A hand-operated hold-down clamp has an arm of two parallel plates, with an M6 spindle standing in the slot between them. Design the near plate. Positions are forward and up from the arm's pivot B, with the arm shut.

- It is fixed to 5 mm pin ends at B and at D, 12.5 mm forward and 13.7 mm up. Pin D must not stand proud, as the handle sweeps over it.
- Room across: from 3.15 to 6.4 mm off the clamp's middle, where the handle runs.
- Washers 1.2 mm thick and 17.5 mm long grip its edges, the lower one 9.5 mm up. Gripped depth: at most 13 mm.
- The spindle slides from 35.8 to 65.7 mm forward and must stop at both ends.
- Lift on this plate, without permanent set: 1,350 N at 37 mm forward, 655 N at 65.7 mm.
- With the arm open, a 12.5 mm disc stands 6.3 mm behind B and 12.8 mm up, measured on the plate. Clear it.
- The handle's pivot bush, 7.6 mm thick, crosses the plate's room 20.7 mm forward of B and level with it. The shut arm must pass over it.
- Indoor air, coolant mist.
- 20,000 a year, plus as many mirrored.

Bending by the outer load sets the depth and the steel. The parallel part starts 38.8 mm inboard of that load, so it sees 655 × 38.8 = 25,400 N mm. At 3 mm thick and 12.7 mm deep its modulus is 3 × 12.7² / 6 = 80.6 mm³, which gives 315 MPa. Structural steel yielding at 355 MPa would leave little for a knock, so I use C45 at 35 HRC.

The 3 mm thickness leaves 0.25 mm to the handle. On the top edge, a shoulder and a 1.3 mm lip stop the upper washer at the two ends of its slide. The back edge slopes at 44°, which passes the disc with about 0.5 mm to spare. The belly slopes at 35° and passes the bush with 1.2 mm to spare.

The lower washer sets the radius between the belly and the lower edge. At the inner end of the slide the washer reaches back to 35.8 − 17.5 / 2 = 27.05 mm from B. With a 14 mm radius the edge would be flat only from 30 mm, and the radius would stand up to 0.3 mm into the washer. I use 4 mm, which makes the edge flat from 26.9 mm, so the washer seats over its whole length.

Hole D has a 6.4 mm countersink on the outer face, so the pin's end can be flared below the surface.

The plate is blanked soft, reamed, countersunk, hardened and zinc plated. Only the countersink's side differs on the mirrored plate, so one blanking die makes both.

The model, in CadQuery:

```python
"""Arm plate near, with the arm shut.

The origin is the handle's pivot A, 20.7 mm forward of B; x runs forward, y up, and z outward from the plate's inner face.
C is the handle's other pivot, where a link from D joins it.
"""

from math import atan2, cos, radians, sin, tan
import cadquery as cq

T = 3
LEAN = 4  # the shut handle leans back
B = (-20.7, 0)
HANDLE_C = (-14.8, 31.5)
A_TO_D, PAST_CENTRE = 16, 0.5  # shut, D lies behind the line from A to C
C_WAY = atan2(HANDLE_C[1], HANDLE_C[0]) + radians(LEAN)
D = (A_TO_D * cos(C_WAY) - PAST_CENTRE * sin(C_WAY), A_TO_D * sin(C_WAY) + PAST_CENTRE * cos(C_WAY))
TENON_D = 5
SINK_D = 6.4
LOBE_R = 6.9
ARM_LOW, ARM_DEPTH, ARM_END = 9.5, 12.7, 56.6
ARM_TOP = ARM_LOW + ARM_DEPTH
BACK_SLOPE = 44  # flat enough to pass the disc spring when the clamp is open
BELLY_SLOPE, BELLY_R = 35, 4  # small enough to seat the lower washer at the inner end of its slide
LIP_L, LIP_H, LIP_R = 3, 1.3, 1.2
SHOULDER_X, SHOULDER_H, SHOULDER_FOOT, SHOULDER_TOP = 1.5, 3.7, 9.8, 4.6


def lobe(centre, r, start, end):
    """Two corners that carry an outline round a circle, from one direction to another."""
    step = (end - start) / 4
    reach = r / cos(radians(step))
    return [(centre[0] + reach * cos(radians(start + k * step)), centre[1] + reach * sin(radians(start + k * step)), r - 0.01) for k in (1, 3)]


def meet(corner, slope, y):
    """The x at which an edge that leaves a corner at this slope reaches y."""
    return corner[0] + (y - corner[1]) / tan(radians(slope))


def rounded(corners):
    """The closed outline through corners (x, y, radius)."""
    outline = cq.Workplane("XY")
    for i, (x, y, r) in enumerate(corners):
        corner = cq.Vector(x, y)
        back = (cq.Vector(*corners[i - 1][:2]) - corner).normalized()
        ahead = (cq.Vector(*corners[(i + 1) % len(corners)][:2]) - corner).normalized()
        half = back.getAngle(ahead) / 2
        start = corner + back * (r / tan(half))
        end = corner + ahead * (r / tan(half))
        middle = corner + (back + ahead).normalized() * (r / sin(half) - r)
        outline = outline.lineTo(start.x, start.y) if i else outline.moveTo(start.x, start.y)
        if r:
            outline = outline.threePointArc((middle.x, middle.y), (end.x, end.y))
    return outline.close()


def arm_corners():
    back, belly = lobe(B, LOBE_R, 90 + BACK_SLOPE, 270 + BELLY_SLOPE)
    crest = ARM_TOP + SHOULDER_H
    return [back, belly, (meet(belly, BELLY_SLOPE, ARM_LOW), ARM_LOW, BELLY_R), (ARM_END, ARM_LOW, 0),
            (ARM_END, ARM_TOP + LIP_H, LIP_R), (ARM_END - LIP_L + LIP_H, ARM_TOP + LIP_H, LIP_R), (ARM_END - LIP_L, ARM_TOP, LIP_R),
            (SHOULDER_X + SHOULDER_FOOT / 2, ARM_TOP, LIP_R), (SHOULDER_X + SHOULDER_TOP / 2, crest, LIP_R),
            (SHOULDER_X - SHOULDER_TOP / 2, crest, LIP_R), (SHOULDER_X - SHOULDER_FOOT / 2, ARM_TOP, LIP_R),
            (meet(back, BACK_SLOPE, ARM_TOP), ARM_TOP, LOBE_R)]


arm = (
    rounded(arm_corners())
    .extrude(T)
    .faces(">Z").workplane(origin=(*B, T))
    .hole(TENON_D)
    .faces(">Z").workplane(origin=(*D, T))
    .cskHole(TENON_D, SINK_D, 90)
)

result = arm
```
